This upright plate carries the pivot lugs at the foot of a drilling rig's boom. Datum: top of the steel deck it stands on, at the centre line.

On its front, two thick lugs for the boom's upright pin are welded on, 120 mm to each side, between 434 and 786 mm up. Lower down, lugs for two cylinders are centred 240 mm to each side, 160 mm wide, between 183 and 437 mm up. Behind it stand two ribs, 240 to 278 mm from the centre line, and between them two level caps 480 mm wide, with their tops at 755 and 439 mm. Two upright webs, 100 to 119 mm from the centre line, join the caps, and a back plate closes the box.

The upper pin loads its lugs with up to 250 kN vertically, and each lower pin with 135 kN, all 120 mm ahead of the plate. With the boom level, the two lift cylinders push the lower lugs back with 258 kN each when driven at 210 bar, and with up to 344 kN each when they hold a load, until their valves open at 280 bar. The upper pin then pulls its lugs forward with up to about 680 kN. When the boom is forced upward, the cylinders pull the lower lugs forward with up to 295 kN each, and the upper pin pushes back. All neighbours are weldable structural steel. Yearly need: 60.

The upper pin alone puts 250 kN × 0.12 m = 30 kNm into this plate, as push and pull through its thickness. With the boom level, the straight pull of up to 680 kN goes the same way. I cut it in one piece from 31.75 mm S355, so it has no seam of its own, and leave the stiffening to the box of ribs, caps, webs and back plate behind. The load still comes in through the lugs' welds, which can tear plain plate apart in layers. The steel must therefore be ordered with through-thickness quality Z25 to EN 10164.

The outline follows the welds. It is 650 mm wide, 5 mm beyond the cylinder lugs on each side. The shoulders stop at 755 mm, flush with the upper cap. The upper lug reaches 786 mm, so only the middle rises, in a hump to 796 mm that leaves 10 mm for the weld over it. Making the whole plate that high would add weight where nothing is attached. The hump runs into the shoulders with 40 mm radii, which keeps a notch away from the most loaded lug. The outer top corners have 70 mm radii. Edges are broken by 0.3 mm before painting.

The model, in FreeCAD:

```python
"""Support plate. x runs to the rear from its front face; z = 0 lies 1220 below the top of the deck, on which the plate stands."""

import math

import FreeCAD as App
import Part
from FreeCAD import Vector

T32 = 31.75
EDGE_BREAK = 0.3  # chamfer on the cut edges of plates and tubes too large to tumble
DECK = 1220
SUPPORT_HALF = 325
SUPPORT_TOP = 1975
SUPPORT_HUMP = 2016


def mirrored(half):
    """The whole of an outline from its half on the +u side."""
    return [*half, *[(-c[0], *c[1:]) for c in reversed(half) if c[0]]]


def outline(corners):
    """A face on the YZ plane: corners (u, v) or (u, v, radius)."""
    points = [Vector(0, c[0], c[1]) for c in corners]
    ends, arcs = [], []
    for i, corner in enumerate(corners):
        p = points[i]
        if len(corner) < 3:
            ends.append((p, p))
            arcs.append(None)
            continue
        radius = corner[2]
        back = (points[i - 1] - p).normalize()
        ahead = (points[(i + 1) % len(points)] - p).normalize()
        half_angle = back.getAngle(ahead) / 2
        setback = radius / math.tan(half_angle)
        start, end = p + back * setback, p + ahead * setback
        middle = p + (back + ahead).normalize() * (radius / math.sin(half_angle) - radius)
        ends.append((start, end))
        arcs.append(Part.Arc(start, middle, end).toShape())

    edges = []
    for i, arc in enumerate(arcs):
        if arc:
            edges.append(arc)
        edges.append(Part.LineSegment(ends[i][1], ends[(i + 1) % len(ends)][0]).toShape())
    return Part.Face(Part.Wire(edges))


def break_edges(sheet, size):
    """Feature: a chamfer on both faces of a flat sheet, round its outline. Size 0 leaves the sheet as cut."""
    if not size:
        return sheet
    rims = [e for e in sheet.Edges if e.BoundBox.XLength < T32 / 2]
    return sheet.makeChamfer(size, rims)


edge = EDGE_BREAK

part = outline(mirrored([(SUPPORT_HALF, DECK), (SUPPORT_HALF, SUPPORT_TOP, 70), (190, SUPPORT_TOP, 40), (140, SUPPORT_HUMP, 20)])).extrude(Vector(T32, 0, 0))
part = break_edges(part, edge)

result = part
Part.show(result)
```
